A drive wheel of an indoor robot turns on this axle at 89 rpm; 400 are needed a year. Along the axle, measured from the robot's centre line, a coupling hub with a 14 mm keyed bore sits from 129 to 140 mm, and nothing may reach inside 129. Two 6202 bearings (bore 15, width 11) begin at 142.8 and 175.9, and a wheel hub with a 15 mm keyed bore lies from 192 to 210, held by an M6 end screw and a washer, with a 20 mm spacer ring before it. Both keys are 5 × 5 × 12 mm. The wheel passes up to 8 N m and loads the axle with up to 240 N at 190 mm.

The bearings go on from both ends, so the thickest part, 20 mm across, lies between them and is their common shoulder, 22.1 mm long. Outside it the axle is 15 mm for bearing and hub, and inside it 15 mm for the bearing and then 14 mm for the coupling. It is turned in C45 from both ends, and the seats are ground in one holding so that they run true. A grinding wheel cannot leave a sharp corner at the ends of the shoulder, and a 6202 takes a fillet of 0.6 mm at most; a larger one would hold the bearing off its shoulder. So each bearing seat has a relief groove beside the shoulder, 2 mm wide and 0.2 mm deep, where the wheel runs out. The grooves are turned with a tool of 0.4 mm nose radius, which the bearing clears.

The axle ends at 209 mm, 1 mm inside the hub's face, so the washer clamps the hub and not the axle.

The keyways are 3 mm deep. Counting the 14 mm end as a plain 11 mm bar, 8 N m gives 31 MPa. Bending at the outer bearing is 240 × 8.6 = 2,060 N mm, about 6 MPa on 15 mm. The relief grooves leave 14.6 mm, where the same moment would give 7 MPa and the 8 N m give 13 MPa. Between the hub's keyway and the M6 thread 1.5 mm is left. The coupling's keyway also stops 1.5 mm short of the axle's inner end, and there the chamfer leaves 1 mm at the surface, the thinnest place.

CAD program (build123d, mm):

```python
"""Axle. z runs from the robot's middle outward; the keyways look toward +x."""

from build123d import *

UP, DOWN = (Align.CENTER, Align.CENTER, Align.MIN), (Align.CENTER, Align.CENTER, Align.MAX)
PITCH = {3: 0.5, 4: 0.7, 5: 0.8, 6: 1, 8: 1.25, 10: 1.5}
GEAR_FACE = 96
CARRIAGE = (50, 80, 60)
HOUSING_FACE = GEAR_FACE + CARRIAGE[0]
SPIGOT = 3
HOUSING_L = 44
LIP_T = 3
BEARING, FLOAT, SEAT_FIT = (15, 35, 11), 0.2, 0.01  # 6202: k6 seats, H7 bore
PILOT_DEPTH = SPIGOT + 0.3  # the inner bearing's stop lies so far inside HOUSING_FACE
BEARING_X = (HOUSING_FACE - PILOT_DEPTH + FLOAT / 2, HOUSING_FACE + HOUSING_L - LIP_T - BEARING[2] - FLOAT / 2)
SHAFT_D = 14
SHOULDER_D = 20
AXLE_X = (129, 209)
KEY, KEYS_X = (5, 12, 3), (136.5, 201)  # DIN 6885 A 5 x 5: width, length, depth in the shaft


def toward(point, way):
    return Plane(point, z_dir=way).location


def tapped(d, depth, *places):
    """Blind tapped holes, down from each place; the drill goes three pitches deeper."""
    core, floor = (d - PITCH[d]) / 2, depth + 3 * PITCH[d]
    with Locations(*places):
        Cylinder(d / 2, depth, align=DOWN, mode=Mode.SUBTRACT)
        Cylinder(core, floor, align=DOWN, mode=Mode.SUBTRACT)
        with Locations(Pos(0, 0, -floor) * Rot(180, 0, 0)):
            Cone(core, 0, 0.6 * core, align=UP, mode=Mode.SUBTRACT)


def rod(d, start, end, mode=Mode.ADD):
    """A cylinder from point to point."""
    way = Vector(end) - Vector(start)
    with Locations(toward(start, way)):
        Cylinder(d / 2, way.length, align=UP, mode=mode)


LEAD_IN = 0.5
AXLE_TAP = (6, 16)
RELIEF = (2, 0.2)  # grooves beside the shoulder, where the grinding wheel runs out: width, depth; tool nose radius 0.4
RELIEF_X = (BEARING_X[0] + BEARING[2] - RELIEF[0], BEARING_X[1] + RELIEF[0])  # where the ground seats end

with BuildPart() as axle:
    rod(SHAFT_D, (0, 0, AXLE_X[0]), (0, 0, BEARING_X[0]))
    rod(BEARING[0] + SEAT_FIT, (0, 0, BEARING_X[0]), (0, 0, RELIEF_X[0]))
    rod(BEARING[0] + SEAT_FIT - 2 * RELIEF[1], (0, 0, RELIEF_X[0]), (0, 0, RELIEF_X[1]))
    rod(BEARING[0] + SEAT_FIT, (0, 0, RELIEF_X[1]), (0, 0, AXLE_X[1]))
    rod(SHOULDER_D, (0, 0, BEARING_X[0] + BEARING[2]), (0, 0, BEARING_X[1]))
    ends = axle.edges().filter_by(GeomType.CIRCLE).sort_by(Axis.Z)
    chamfer([ends[0], ends[-1]], LEAD_IN)
    for z, d in zip(KEYS_X, (SHAFT_D, BEARING[0])):
        with BuildSketch(Plane.YZ.offset(d / 2 - KEY[2])):
            with Locations((0, z)):
                SlotOverall(KEY[1], KEY[0], rotation=90)
        extrude(amount=d, mode=Mode.SUBTRACT)
    tapped(*AXLE_TAP, Pos(0, 0, AXLE_X[1]))

result = axle.part
```
